- Holds the bearing at the driven end of a mower's rotor and fixes the rotor's place along its axis; 200 a year.
- Datum: the outer face of the head's 10 mm end plate, and the rotor's axis.
- The plate has a 92.5 hole for it. M8 threads lie on a 66 radius: three at 0, 120 and 240 degrees from the belt's direction, anticlockwise as seen from outboard, and two at 145 and 164 in a separate plate that fills a slot.
- Sealed spherical roller bearing 35 × 72 × 28, from 39 to 67 mm inboard. Its outer ring stands still.
- A 44 mm spacer turns inside, between bearing and pulley.
- The rotor's skirt, bore 100, turns round it from 22 mm inboard; the rotor's face is 79 inboard.
- About 3 kN radially from belt and weight, with shocks; 3,000 rpm, grass and dust.

The bearing sits well inboard of the plate, so the housing is a flanged tube, turned from S355. An 8 mm flange seats on the plate's outer face, and a 92 mm body reaches 75 mm in. That leaves 4 mm to the rotor's skirt and 4 to its face, narrow gaps that keep grass out.

The 72.02 mm seat lets the still ring slide in by hand. Outboard the ring meets a shoulder with a 58 mm bore, which clears the turning spacer by 7 mm. Inboard a circlip holds it, in a groove 75 across and 2.65 wide. The bearing is thus held both ways, and the rotor with it.

The wall at the groove is still 8.5 mm. The load's lever is 53 mm: 3 kN gives 160 N m, about 2.5 MPa in the tube at the flange, so shocks have ample reserve.

Five 9 mm flange holes take the M8 bolts, two of which carry the slot's filler plate.

CAD program (build123d, mm):

```python
"""Drive housing. z = 0 is its inboard mouth, 75 mm inside the end plate's outer face; z runs outboard, and x along the belt from the rotor to the motor."""

import math
from build123d import *

CLEAR = {3: 3.4, 6: 6.6, 8: 9, 10: 11, 12: 13.5, 16: 17.5, 20: 21}
LEAD_IN = 1
SLIP = 0.02  # the play of a ring that stands still
HEAD_IN = 652
END_T = 10
HEAD_OUT = HEAD_IN + END_T
ROTOR, MOTOR = (-742, 190), (-630, 425)
ROTOR_BEARING, BEARING_X = (35, 72, 28), 595  # BS2-2207-2RS: bore, outside, width
CIRCLIP_GROOVE = 75
CIRCLIP_SLOT = 2.65
HOUSING_D = 92
HOUSING_X = 587
DRIVE_FLANGE_D, DRIVE_FLANGE_T, DRIVE_BOLT_R = 152, 8, 66
FILLER_BOLT_ANGLE = 9.5


def polar(radius, angle, about=(0, 0)):
    return about[0] + radius * math.cos(math.radians(angle)), about[1] + radius * math.sin(math.radians(angle))


def bearing_of(a, b):
    """The direction from a to b, in degrees."""
    return math.degrees(math.atan2(b[1] - a[1], b[0] - a[0]))


def circle_of(radius, count, start=0, about=(0, 0)):
    return [polar(radius, start + 360 * k / count, about) for k in range(count)]


def outline(points, radius=0):
    """The face of a polygon. A point is (u, v), or (u, v, corner radius)."""
    corners, edges = [Vector(p[0], p[1]) for p in points], []
    ends = []
    for k, point in enumerate(points):
        here, r = corners[k], point[2] if len(point) > 2 else radius
        a, b = (corners[k - 1] - here).normalized(), (corners[(k + 1) % len(points)] - here).normalized()
        half = math.radians(a.get_angle(b)) / 2
        ends.append((here + a * r / math.tan(half), here + b * r / math.tan(half)))
        if r:
            edges.append(Edge.make_three_point_arc(ends[k][0], here + (a + b).normalized() * (r / math.sin(half) - r), ends[k][1]))
    edges += [Edge.make_line(ends[k - 1][1], ends[k][0]) for k in range(len(points)) if (ends[k - 1][1] - ends[k][0]).length > 1e-6]
    return Face(Wire(edges))


def rod(diameter, a, b, mode=Mode.ADD):
    way = Vector(b) - Vector(a)
    add(Solid.make_cylinder(diameter / 2, way.length, Plane(a, z_dir=way)), mode=mode)


def lathe(profile):
    """Revolves a half section of (radius, z) points about z."""
    revolve(Plane.XZ * outline(profile), Axis.Z)


BELT_ANGLE = bearing_of(ROTOR, MOTOR)
DRIVE_BOLTS = circle_of(DRIVE_BOLT_R, 3, BELT_ANGLE, ROTOR)
FILLER_BOLTS = [polar(DRIVE_BOLT_R, side * FILLER_BOLT_ANGLE - 90, ROTOR) for side in (1, -1)]
DRIVE_FLANGE_HOLES = [polar(DRIVE_BOLT_R, BELT_ANGLE - bearing_of(ROTOR, bolt)) for bolt in DRIVE_BOLTS + FILLER_BOLTS]


def housing_seat(play=0):
    """From the shoulder, which lies play behind the bearing, to the housing's mouth at z = 0."""
    seat, depth = (ROTOR_BEARING[1] + SLIP) / 2, BEARING_X + ROTOR_BEARING[2] + play - HOUSING_X
    return [(29, depth), (seat, depth), (seat, LEAD_IN), (seat + LEAD_IN, 0), (HOUSING_D / 2 - LEAD_IN, 0), (HOUSING_D / 2, LEAD_IN)], depth


CIRCLIP_Z = BEARING_X - HOUSING_X - CIRCLIP_SLOT  # its groove's near wall, from the housing's mouth
groove = True

(seat, _), length = housing_seat(), HEAD_OUT - HOUSING_X
with BuildPart() as housing:
    lathe([*seat, (HOUSING_D / 2, length), (DRIVE_FLANGE_D / 2, length), (DRIVE_FLANGE_D / 2, length + DRIVE_FLANGE_T), (29, length + DRIVE_FLANGE_T)])
    if groove:
        rod(CIRCLIP_GROOVE, (0, 0, CIRCLIP_Z), (0, 0, CIRCLIP_Z + CIRCLIP_SLOT), Mode.SUBTRACT)
    with Locations(*DRIVE_FLANGE_HOLES):
        Hole(CLEAR[8] / 2)

result = housing.part
```
